This gear sits on the servomotor that turns a robot arm about its vertical axis. Measure everything from the motor's mounting face, along its shaft.

The shaft is 32.02 mm in diameter and ends at 58 mm. Its key is 10 mm wide, stands 3 mm proud and runs from 12 to 55 mm. A 38 mm shoulder reaches to 5 mm. The mating gear has 120 teeth of module 2.5, 20°, and lies between 78 and 98 mm, with its axis 180 mm from the motor's. Beyond it, at 100 mm, is the end face of the reducer, which your gear must not touch.

The motor is fitted from outside with your gear already on it, through a 70 mm hole. Peak torque is 60 N m in both directions, at up to 5,230 rpm, in oil. There is no access to the shaft's end once the motor is in, so nothing may creep off. We build 400 a year.

The centre distance fixes the teeth: 2 × 180 / 2.5 − 120 = 24. Their outside diameter of 65 mm passes the 70 mm hole.

The difficulty is length. The shaft ends at 58 mm and the mate starts at 78. So the gear has a hub, 50 mm in diameter and 70 mm long, which begins at the shoulder and carries the teeth past the shaft's end. They are 24 mm wide, from 75 to 99 mm, and cover the mate on both sides. That leaves 1 mm to the reducer.

Tooth force is 60 / 0.030 = 2 kN. Over the 20 mm in mesh, bending is about 120 MPa, low for case-hardened 16MnCr5. The teeth are ground, since they run at 16 m/s.

The 32 mm bore presses lightly onto the shaft and has a keyway. An M8 set screw in the hub, a quarter turn from the key, stops creep.

The model, in CadQuery:

```python
"""A1 pinion. z runs along the motor's shaft, away from the motor; z = 0 is the near face of the teeth, 75 mm from the motor's mounting face."""

import math
import cadquery as cq

A1_MODULE, A1_TEETH = 2.5, 24


def flank(module, teeth, backlash):
    """One side of an involute tooth, root to tip: radius, and angle from the tooth's middle."""
    pitch = module * teeth / 2
    base, root, tip = pitch * math.cos(math.radians(20)), pitch - 1.25 * module, pitch + module
    roll = lambda r: math.tan(a := math.acos(min(base / r, 1))) - a
    radii = [root] * (root < base - 0.1) + [max(root, base) + (tip - max(root, base)) * k / 3 for k in range(4)]
    return [(r, (math.pi * module / 2 - backlash) / (2 * pitch) + roll(pitch) - roll(r)) for r in radii]


def tooth_rim(module, teeth):
    """Involute teeth, one of them on +x."""
    side, step = flank(module, teeth, BACKLASH * module), 2 * math.pi / teeth
    tooth = [(r, -a) for r, a in side] + side[::-1]
    return [(r * math.cos(a + k * step), r * math.sin(a + k * step)) for k in range(teeth) for r, a in tooth]


GEAR_EDGE = 0.3
BACKLASH = 0.05  # of the module
key_width, key_height = 10, 3  # height over the shaft

# A keyed spur gear: teeth from z = 0 to width, its hub below; a tooth and the keyway lie on +x.
width, bore = 24, 32
hub_d, hub_length = 50, 70
set_screw_d = 8

piece = (
    cq.Workplane("XY")
    .polyline(tooth_rim(A1_MODULE, A1_TEETH))
    .close()
    .extrude(width)
    .faces("<Z")
    .workplane(origin=(0, 0, 0))
    .circle(hub_d / 2)
    .extrude(hub_length)
    .faces("<Z")
    .workplane(origin=(0, 0, 0))
    .hole(bore)
)
piece = piece.faces("<Z").edges().chamfer(GEAR_EDGE)
piece = piece.faces(">Z").edges("%CIRCLE").chamfer(GEAR_EDGE)

keyway = (
    cq.Workplane("XY", origin=(0, 0, -hub_length))
    .box(bore / 2 + key_height + 0.3, key_width, hub_length + width, centered=(False, True, False))
)

# In the hub, a quarter turn from the key.
set_screw = (
    cq.Workplane("XZ", origin=(0, 0, 11 - hub_length))
    .circle(set_screw_d / 2)
    .extrude(-(hub_d / 2 + 5))
)

result = piece.cut(keyway).cut(set_screw)
```
